Please design the pivot for a stop lever on a robot's base. The lever is 40 mm thick with a 40 mm bore, and swings 23° to each side. It lies on a flat machined seat, which is the datum. One M20 socket screw, with a 30 mm head, comes from above and goes into a thread in the seat.

The lever must stay free to swing when the screw is fully tight, and must not lift off. In a crash against the end stop it pushes sideways on the pivot with 32 kN. There is carton dust about, and nobody will grease this joint on a schedule. One per robot, 150 a year.

The screw must clamp something other than the lever, so the pivot is a collared sleeve that stands on the seat. Its body is 40.5 mm long, half a millimetre more than the lever's thickness. However tight the screw, the lever keeps that play.

The body is 39.9 mm across, a loose fit that tolerates dust, and the stop needs no closer one. In a crash the pressure is 32,000/(40 × 40) = 20 MPa, low for steel on steel, so a separate bearing isn't needed.

The collar is 58 mm across and 7.5 thick. It overlaps the lever's bore by 9 mm all round, which keeps the lever down, and gives the screw's head a full seat. The bore of 20.5 mm leaves the screw little room to shift under a side load.

It is turned from C45 bar and blackened against rust.

The part in build123d (millimetres):

```python
"""Swing stop bush."""

from collections import namedtuple
from functools import cache
from build123d import *

O = (0, 0, 0)
PITCH = {3: 0.5, 4: 0.7, 5: 0.8, 6: 1, 8: 1.25, 10: 1.5, 12: 1.75, 16: 2, 20: 2.5}  # ISO 261 coarse
CLEAR = {3: 3.4, 4: 4.5, 5: 5.5, 6: 6.6, 8: 9, 10: 11, 12: 13.5, 16: 17.5, 20: 22}  # ISO 273 medium
LEAD = 0.8  # lead-in chamfer of seats and shaft ends
RING_DEPTH = 0.8  # of an O-ring's groove, in cords
Cut = namedtuple("Cut", "kind at way d depth")
Round = namedtuple("Round", "start outside bore", defaults=[()])


def ring_width(depth):
    return round(depth / RING_DEPTH) + 1


SWING_T = 40
SWING_BORE = 40
SWING_BUSH = Round(0, [(SWING_BORE - 0.1, SWING_T + 0.5), (58, SWING_T + 8)], [(20.5, SWING_T + 8)])


def rod(d, z0, z1, spot=(0, 0)):
    return Pos(*spot, min(z0, z1)) * Solid.make_cylinder(d / 2, abs(z1 - z0))


def spun(points, rounds=()):
    """A solid of revolution about Z from (radius, z) corners; rounds are (corner's number, radius)."""
    with BuildPart() as solid:
        with BuildSketch(Plane.XZ) as profile:
            Polygon(*points, align=None)
            for k, radius in rounds:
                fillet(profile.vertices().sort_by_distance((*points[k], 0))[0], radius)
        revolve(axis=Axis.Z)
    return solid.part


def stepped(start, steps, sign):
    """The corners (radius, z) along the outside (sign 1) or the bore (-1) of a turned piece, with its edges chamfered."""
    corners = []
    for k, (d, end) in enumerate(steps):
        drops = [sign * (d - steps[n][0]) / 2 if 0 <= n < len(steps) else 2 * LEAD for n in (k - 1, k + 1)]
        first, last = (LEAD if d and drop > LEAD else 0 for drop in drops)
        corners += [(d / 2 - sign * first, start), (d / 2, start + first), (d / 2, end - last), (d / 2 - sign * last, end)]
        start = end
    return list(dict.fromkeys(corners))


def round_lines(sizes):
    outside, bore = stepped(sizes.start, sizes.outside, 1), stepped(sizes.start, sizes.bore, -1)
    if bore and bore[-1][1] < outside[-1][1]:
        bore[-2:] = [(sizes.bore[-1][0] / 2, sizes.bore[-1][1]), (0, sizes.bore[-1][1])]
    return outside, bore


def half_section(sizes):
    outside, bore = round_lines(sizes)
    bore = bore or [(0, sizes.start)]
    with BuildSketch(Plane.XZ) as profile:
        Polygon(*outside, *([] if bore[-1][0] else [(0, outside[-1][1])]), *bore[::-1], align=None)
    return profile.sketch


def pitch_of(feature):
    return 1.5 if feature.kind == "fine tap" else PITCH[feature.d]


def tap_drill(feature):
    return round(feature.d - pitch_of(feature), 1)


@cache
def cutter(kind, d, depth):
    r, point = d / 2, 0.6  # a drill's point is 0.6 of its radius long
    if kind == "face":
        return rod(d, 0, depth + 1)
    if kind == "ring":
        return spun([(r, -depth), (r + ring_width(depth), -depth), (r + ring_width(depth), 0.2), (r, 0.2)])
    if kind == "mouth":
        return spun([(0, 0.2), (r + depth + 0.2, 0.2), (r - 0.2, -depth - 0.2), (0, -depth - 0.2)])
    if kind == "groove":
        return rod(d, -depth, 0)
    if kind in ("seat", "line"):
        floor = [(r, -depth), (0, -depth)] if kind == "seat" else [(r, LEAD - depth), (r + LEAD + 0.2, -depth - 0.2), (0, -depth - 0.2)]
        return spun([(0, 0.2), (r + LEAD + 0.2, 0.2), (r, -LEAD), *floor])
    if kind in ("tap", "fine tap"):
        thread = Cut(kind, O, O, d, depth)
        core, floor = tap_drill(thread) / 2, -depth - 2 * pitch_of(thread)
        return spun([(0, 1), (r, 1), (r, -depth), (core, -depth), (core, floor), (0, floor - point * core)])
    if kind == "sink":  # for ISO 10642 heads
        return spun([(0, 0), (1.13 * d, 0), (CLEAR[d] / 2, CLEAR[d] / 2 - 1.13 * d), (CLEAR[d] / 2, -depth - 1), (0, -depth - 1)])
    if kind == "cone":  # the same, in the mouth of a thread
        return spun([(0, 0), (1.13 * d, 0), (0, -1.13 * d)])
    if kind == "bore":
        return rod(d, -depth, 0.2)
    return spun([(0, 1), (r, 1), (r, -depth - 1), (0, -depth - 1 - point * r)])


def machine(features):
    """Cuts faces, then seats, then holes in the piece that is being built."""
    for kinds in (("face",), ("bore",), ("seat", "line"), ("groove", "ring", "drill", "fixture", "ream", "sink", "tap", "fine tap"), ("cone", "mouth")):
        tools = [Plane(f.at, z_dir=-f.way).location * cutter(f.kind, f.d, f.depth) for f in features if f.kind in kinds]
        if tools:
            add(tools, mode=Mode.SUBTRACT)


sizes = SWING_BUSH
features = ()

with BuildPart() as piece:
    revolve(half_section(sizes).faces(), Axis.Z)
    machine(features)

result = piece.part
```
